Please design the layer between a silicon chip and the copper beneath it in a rectifier diode. Silicon grows about 3 ppm/K and copper 17, and the diode can swing between -40 and 150 °C as its load comes and goes. Soldered directly to the copper, the chip would be sheared at every cycle.

Datum is the copper's top face, which is flat over a 6.6 mm circle. The chip is a hexagon, 5 mm across flats and 5.8 mm across corners, centred on the same axis, and must be carried over its whole underside. Both faces of your part are soldered at 350 °C. All of the chip's 27 W and 40 A rms pass through it, and it may cost at most 6 K. Keep it under 1 mm thick. Quantity: 300,000 a year.

Molybdenum grows about 5 ppm/K, close to silicon, and still conducts heat well. From the chip's centre to its corner, 2.9 mm, copper would slide 2.9 × 14e-6 × 190 K = 0.008 mm against the silicon. Molybdenum slides about 0.001 mm. The larger movement is now between disc and copper, away from the brittle chip.

The disc is 6.5 mm across. That carries the chip's corners with over 0.3 mm to spare and stays on the copper's 6.6 mm flat.

It is 0.5 mm thick. Even if the heat kept to the chip's own 21.7 mm², the drop would be 27 × 0.5 / (0.138 × 21.7) = 4.5 K, inside the 6 K allowed.

A plain round blanks from strip with little tooling and fits either way up. It is tumbled, then nickel-plated, because solder does not wet bare molybdenum.

CAD program (CadQuery, mm):

```python
"""Lower disc."""

import cadquery as cq

LOWER_D = 6.5
DISC_T = 0.5

result = cq.Workplane("XY").circle(LOWER_D / 2).extrude(DISC_T)
```
